This piston drives a double-acting air cylinder with a 40 mm H9 bore. Measure forward from its rear face, which stops against a flat wall.

- Its front face lies at 8 mm and stops on a fixed rim, 18 to 24 mm across.
- At the rear stop, air enters through a 2.5 mm hole in the bore wall, centred at 1.2 mm. The seal must never cross it, and air must reach the whole rear face.
- The steel rod's 15.94 mm shoulder bears on the front face. Its 12.04 mm spigot passes through, and the end is flared into a 15 mm head, 1.5 mm high, starting 6 mm behind the shoulder.
- The bought seal needs a groove 32 mm across and 3 mm wide.

Air pushes with up to 1,257 N in use. Blows at the stops are estimated at 9 kN rearward and 7 kN forward. We make 30,000 a year.

A round piece with every fit about one axis is a lathe job, so I turn it from 6061-T6 bar and mill only the air notches. The lands are 39.8 mm across, 0.2 mm under the bore.

The rear 2.5 mm steps down to 36 mm, which leaves the air hole open at the stop. The seal groove starts at 3.5 mm, about 1 mm beyond the hole. The rear face touches only on a rim from 30 to 35.4 mm, and two notches 0.8 mm deep let air inside it.

A 19 mm pocket, 2 mm deep, takes the rod's flared head and keeps it 0.5 mm below the rear face. Under the head a 60° countersink, 13.6 mm across, gives the flared steel a seat. At the front, the rod's shoulder bears on about 75 mm², so the 9 kN blow gives 120 MPa.

CAD program (CadQuery, mm):

```python
"""Piston."""

import cadquery as cq

BORE_D = 40
LEAD_IN = 0.3
RIM_W = 3
RIM_L = 1
NOTCH_W = 6.35
NOTCH_L = 0.8
PISTON_D = BORE_D - 0.2  # 0.2 to 0.3 of play
PISTON_L = 8
PISTON_STEP_D = 36  # clears the air hole in the bore wall, and strikes the rear wall close to its supported edge
PISTON_STEP_L = 2.5
PISTON_ROOM_D = PISTON_STEP_D - 2 * RIM_W
PISTON_GROOVE_D = 32
PISTON_GROOVE_Z = 3.5
PISTON_GROOVE_W = 3
RIVET_ROOM_D = 19
RIVET_ROOM_L = 2
SPIGOT_HOLE_D = 12
RIVET_SINK_D = 13.6  # 60 degree countersink
RIVET_SINK_L = 1.4  # the hollow in the spigot's end, whose wall is flared, reaches to its foot


def disc(d, z, length):
    """A plain disc that stands on z."""
    return cq.Workplane("XY", origin=(0, 0, z)).circle(d / 2).extrude(length)


def rivet_sink(z):
    """The countersink that the rivet fills, with its mouth at z."""
    return (
        cq.Workplane("XZ")
        .polyline([(0, z), (RIVET_SINK_D / 2, z), (SPIGOT_HOLE_D / 2, z + RIVET_SINK_L), (0, z + RIVET_SINK_L)])
        .close()
        .revolve(360, (0, 0), (0, 1))
    )


step = disc(PISTON_STEP_D, 0, PISTON_STEP_L).faces("<Z").edges().chamfer(LEAD_IN)
head = disc(PISTON_D, PISTON_STEP_L, PISTON_L - PISTON_STEP_L).edges("<Z or >Z").chamfer(LEAD_IN)
groove = (
    cq.Workplane("XY", origin=(0, 0, PISTON_GROOVE_Z))
    .circle(BORE_D / 2)
    .circle(PISTON_GROOVE_D / 2)
    .extrude(PISTON_GROOVE_W)
)
spigot_hole = disc(SPIGOT_HOLE_D, 0, PISTON_L)

piston = (
    step.union(head)
    .cut(groove)
    .cut(spigot_hole)
    .faces(">Z")
    .edges(cq.selectors.RadiusNthSelector(0))
    .chamfer(LEAD_IN)
    .cut(disc(RIVET_ROOM_D, 0, RIVET_ROOM_L))
    .cut(rivet_sink(RIVET_ROOM_L))
    .cut(disc(PISTON_ROOM_D, 0, RIM_L))
    .cut(cq.Workplane("XY").box(BORE_D, NOTCH_W, NOTCH_L, centered=(True, True, False)))
)

result = piston
```
